Two angular contact bearings, 40 x 62 x 12 mm, stand back to back on a 40.01 mm journal that turns at 25,000 rpm. This part keeps their inner rings apart while a nut clamps them; a fixed spacer of 56 mm bore and 8.00 mm width does the same for the outer rings. The bearings come with 40 N of preload, which their tight fit on the journal would raise to over 400 N, but about 150 N is wanted when cold. The inner rings' shoulders are 47 mm across, and 200 sets are built a year.

In a back-to-back pair, drawing the inner rings together raises the preload, so a longer inner spacer lowers it. I make this one 8.02 mm wide, 0.02 mm more than the outer spacer. That is an estimate for 150 N; each spacer is ground to suit the measured bearings and journal.

The shape is a plain tube, because every extra feature would disturb balance or flatness. It is turned from 100Cr6, and its end faces are ground. The 40.05 mm bore slides over the journal without gripping it. The 46 mm outside stays within the bearing shoulders and keeps 5 mm from the fixed spacer.

CAD program (CadQuery, mm):

```python
"""Inner spacer."""

import cadquery as cq

edge_break = 0.3
front_bearing_bore = 40  # 71908, a pair back to back
spacer_w = 8
preload_step = 0.02  # the inner spacer is longer by this; it offsets the tight inner rings, and leaves the pair 150 N of preload
inner_abutment_d = 46

result = (
    cq.Workplane("XY")
    .circle(inner_abutment_d / 2)
    .circle((front_bearing_bore + 0.05) / 2)
    .extrude(spacer_w + preload_step)
    .faces("<Z or >Z")
    .edges()
    .chamfer(edge_break)
)
```
